Carries a folding spray boom on a multicopter's left leg. 60 a year. Datum: the hinge axis at the boom's mid-height.

- Leg: 30 mm tube, 32 mm outboard and 129 mm ahead of the hinge, leaning 10° rearward as it rises. An M4 bolt crosses it inboard to outboard at the datum height.
- Boom hinge: a 38 mm round face at −9 mm, spring-pressed downward with 195 to 280 N. It turns on a 5 mm shoulder screw; the nut's washer seats at −20.7.
- The boom swings 105° rearward from straight outboard, and must stop and hold at both ends.
- Its face has two opposite tracks of 155°, radius 5.2 to 12.8 and 4.5 mm deep, centred ahead and behind when spread. Outside them are 1 mm deep grooves with 30° flanks, 52.5° either side of each track's centre.
- 30 N in any direction at the nozzle, 440 mm out.
- Chemical spray.

The leg's tilt, the offset hinge and the stops make an awkward shape, and only 60 are needed, so it is printed in PA12.

A 39 mm long collar with a 30.3 mm bore slides onto the leg and is glued and bolted. An outrigger 18 mm wide and 14 mm deep reaches the hinge. A 30 N fore-and-aft push at the nozzle bends it with about 13 N m beside the pad: 13,000 / 756 mm³ = 17 MPa. A vertical push is harder on it: the folded boom lies in line with the outrigger, so the lever to the collar is 440 + 114 = 554 mm, and only the 14 mm depth resists: 16,600 / 588 mm³ = 28 MPa. A sideways push against the stop has the same lever: 16,600 / 756 mm³ = 22 MPa. The worst push slants between the two and loads a corner of the outrigger with √(28² + 22²) = 36 MPa. Printed PA12 breaks at about 45 MPa, so it holds, but with a factor of only 1.25.

The round pad matches the boom's face. Two dogs, each 50° long and 4 mm high, run in the 155° tracks, which leaves exactly 105° of swing. At the end stop each takes about 730 N on a 7 x 4 mm face, or 26 MPa.

Outside the dogs, two ridges 1 mm high with 30° flanks drop into the grooves at both ends. The springs hold them there, and a firm push lifts the boom over. A 13 mm recess underneath seats the nut's washer.

The part in FreeCAD (millimetres):

```python
"""Left boom bracket."""

import math
import FreeCAD as App
import Part
from FreeCAD import Vector

TUBE_D = 30
CLEAR = {4: 4.5}  # ISO 273 clearance holes
PIVOT_D = 5
RAKE = 10
PRINT_PLAY = 0.3
LEG_SLEEVE_D = 36
LEG_COLLAR_D = 40
LEG_BOLTS = (42, 322, 441)  # tee, boom bracket, socket
BOOM_HINGE = (-32, 185, 317)
BOOM_RANGE = 105
EYE_D, HINGE_D, EYE_H, EYE_RECESS, BOOM_PAD_T, OUTRIGGER_W = 30, 38, 18, 10.5, 14, 18
DOG_IN = 5.5
DOG_OUT = 12.5
DOG_ANGLE = 50
DOG_H = 4
DETENT_H, DETENT_TOP, DETENT_FLANK = 1, 1, 30  # ridges that hold the boom spread and folded
DISCS = 6
DISC_FITTED = 0.8
BOOM_SPRING_Z, BOOM_SPRING_L = EYE_H / 2 - EYE_RECESS + 1, DISCS * DISC_FITTED
BOOM_SHOULDER_L, PIVOT_BORE = 25, PIVOT_D + 0.2  # the nut is drawn home on the pivot's shoulder, which sets the springs
BOOM_NUT_Z = BOOM_SPRING_Z + BOOM_SPRING_L - BOOM_SHOULDER_L
ORIGIN, X, Z = Vector(0, 0, 0), Vector(1, 0, 0), Vector(0, 0, 1)


def rod(d, start, end, end_d=None):
    """A round between two points, tapered if end_d is given."""
    way = end - start
    if end_d is None:
        return Part.makeCylinder(d / 2, way.Length, start, way)
    return Part.makeCone(d / 2, end_d / 2, way.Length, start, way)


def disc(d, z0, z1, end_d=None):
    return rod(d, Vector(0, 0, z0), Vector(0, 0, z1), end_d)


RAKED = App.Rotation(X, -RAKE)


def along(place, *points):
    return [place.multVec(Vector(*p)) for p in points]


def leg_bore(place, mouth, end):
    """A leg's seat with its lead-in along the z of place."""
    bore_d = TUBE_D + PRINT_PLAY
    bore = rod(bore_d, *along(place, (0, 0, mouth), (0, 0, end)))
    lead_in = rod(bore_d + 1.6, *along(place, (0, 0, mouth), (0, 0, mouth + math.copysign(0.8, end - mouth))), bore_d)
    return bore.fuse(lead_in)


def bolt_boss(place, width):
    return rod(11, *along(place, (-width / 2, 0, 0), (width / 2, 0, 0)))


def bolt_hole(place, d=CLEAR[4]):
    return rod(d, *along(place, (-TUBE_D, 0, 0), (TUBE_D, 0, 0)))


def sectors(middle, angle, z):
    """Two opposite pieces of the dogs' ring."""
    base = Vector(0, 0, z)
    piece = Part.makeCylinder(DOG_OUT, DOG_H, base, Z, angle).cut(Part.makeCylinder(DOG_IN, DOG_H, base))
    return [piece.rotated(ORIGIN, Z, turn - angle / 2) for turn in (middle, middle + 180)]


def ridges(angle, z):
    """Two opposite detent ridges outside the dogs."""
    top = DETENT_TOP / 2
    base = top + DETENT_H / math.tan(math.radians(DETENT_FLANK))
    corners = [(-base, 0), (base, 0), (top, DETENT_H), (-top, DETENT_H), (-base, 0)]
    section = Part.Face(Part.makePolygon([Vector(DOG_OUT + 1, y, z + h) for y, h in corners]))
    ridge = section.extrude(Vector(HINGE_D / 2 - DOG_OUT - 1.2, 0, 0))
    return [ridge.rotated(ORIGIN, Z, turn) for turn in (angle, angle + 180)]


def make_right_boom_bracket():
    """About the hinge: a collar on the leg, an outrigger, and a pad with two stop dogs and the detent's ridges."""
    leg = App.Placement(Vector(*BOOM_HINGE) * -1, RAKED) * App.Placement(Vector(0, 0, LEG_BOLTS[1]), App.Rotation())
    pad = -EYE_H / 2
    sleeve = rod(LEG_SLEEVE_D + 1, *along(leg, (0, 0, -27), (0, 0, 12)))
    boss = bolt_boss(leg, LEG_COLLAR_D - 2)
    eye = disc(EYE_D, pad - BOOM_PAD_T, pad - 4, HINGE_D)
    rim = disc(HINGE_D, pad - 4, pad)

    # the outrigger runs from the pivot to the leg
    collar = Vector(leg.Base.x, leg.Base.y, 0)
    outrigger = Part.makeBox(collar.Length, OUTRIGGER_W, BOOM_PAD_T, Vector(0, -OUTRIGGER_W / 2, pad - BOOM_PAD_T))
    outrigger.rotate(ORIGIN, Z, math.degrees(math.atan2(collar.y, collar.x)))

    dogs = sectors(90 + BOOM_RANGE / 2, DOG_ANGLE, pad)
    detents = ridges(90 + BOOM_RANGE / 2, pad)
    bracket = sleeve.multiFuse([boss, eye, rim, outrigger] + dogs + detents)

    for tool in (
        leg_bore(leg, 12, -29),
        bolt_hole(leg),
        disc(PIVOT_BORE, pad - BOOM_PAD_T, pad),
        disc(13, pad - BOOM_PAD_T, BOOM_NUT_Z),
    ):
        bracket = bracket.cut(tool)
    return bracket.removeSplitter()


result = make_right_boom_bracket().mirror(ORIGIN, X)
Part.show(result)
```
